Design the hub of a robot vacuum's side brush. Three per robot makes 300,000 a year, plus spares, since owners replace them.

The drive ends in a shoulder 16.2 mm above the floor. From it a 5 mm square peg with 0.8 mm corners points down 3.4 mm. A 2.2 mm screw with a head 4.2 across and 1.8 high goes up into the peg.

The hub turns in a dished recess, 8.5 mm in radius at 16.9 mm above the floor and 23 mm at the belly, which is 9 mm up. Nothing rigid may hang below the belly.

It carries six evenly spaced nylon tufts with round 2.6 mm roots, bought straight. Their tips sweep at 48 mm radius, and the floor should bend them up by about 4 mm.

Torque is 0.02 N m at 190 rpm, and 0.05 when hair jams it.

Six tufts have to leave a very low hub and still press on the floor. They leave at 13.4 mm height and slope down at 22°. Straight, they would end 3.5 mm below the floor at 48 mm radius; with half the tip's thickness, the floor bends them up by 4.1 mm.

I mould the hub in PP around the tufts. Each root lies in an arm 4.6 mm thick, with 1 mm of wall around it, out to 11 mm radius. The arms' lowest point is level with the belly. PP doesn't bond to nylon, so the grip comes from shrinkage and wants a pull test.

The body is about 12 mm across. Its 5.1 mm square socket takes the torque: between the rounded corners it has four flat half faces of 1.7 × 3.4 mm, and 50 N mm at their mean lever of 0.85 mm is about 2.5 MPa, which is little for PP. The screw only holds the hub up. Its head lies in a 2 mm deep counterbore, under a 1.3 mm web.

The model, in FreeCAD:

```python
"""Brush hub."""

import math

import FreeCAD as App
import Part
from FreeCAD import Vector

SMALL_CLEAR = 2.5
TUFTS = 6
TUFT_D = 2.6
TUFT_Z, TUFT_DROOP = 13.4, 22  # where and how a tuft leaves the hub; the floor bends its tip up by 4 mm
HUB_D, HUB_Z, HUB_TOP, ARM_D, ARM_R, PEG, PEG_Z = 12.5, 9.5, 16.2, 4.6, 11, 5, 12.8


def tan(degrees):
    return math.tan(math.radians(degrees))


def along_tuft(r):
    """The plane across a tuft, at a distance from the brush's axis."""
    z = TUFT_Z - (r - HUB_D / 2) * tan(TUFT_DROOP)
    return App.Placement(Vector(r, 0, z), App.Rotation(Vector(0, 0, 1), Vector(1, 0, -tan(TUFT_DROOP))))


def around(shape):
    """Copies of a shape, one for each tuft."""
    return [shape.rotated(Vector(0, 0, 0), Vector(0, 0, 1), i * 360 / TUFTS) for i in range(TUFTS)]


arm = Part.makeCylinder(ARM_D / 2, ARM_R)
arm.Placement = along_tuft(HUB_D / 2 - 1.6)

root = Part.makeCylinder(TUFT_D / 2, ARM_R)
root.Placement = along_tuft(HUB_D / 2)

lower = Part.makeCone(HUB_D / 2 - 0.4, HUB_D / 2 - 0.1, TUFT_Z - HUB_Z, Vector(0, 0, HUB_Z))
upper = Part.makeCone(HUB_D / 2 - 0.1, HUB_D / 2 - 0.4, HUB_TOP - TUFT_Z, Vector(0, 0, TUFT_Z))
hub = lower.fuse(upper).removeSplitter()
hub = hub.multiFuse(around(arm)).removeSplitter()
hub = hub.cut(around(root))
hub = hub.common(Part.makeCylinder(ARM_R, HUB_TOP))

side = PEG + 0.1
pocket = Part.makeBox(side, side, HUB_TOP - PEG_Z, Vector(-side / 2, -side / 2, PEG_Z))
pocket = pocket.makeFillet(0.8, [e for e in pocket.Edges if e.BoundBox.ZLength > 1])
hub = hub.cut(pocket)
hub = hub.cut(Part.makeCylinder(SMALL_CLEAR / 2, HUB_TOP))
hub = hub.cut(Part.makeCylinder(4.8 / 2, PEG_Z - 1.3))

result = hub.removeSplitter()
Part.show(result)
```
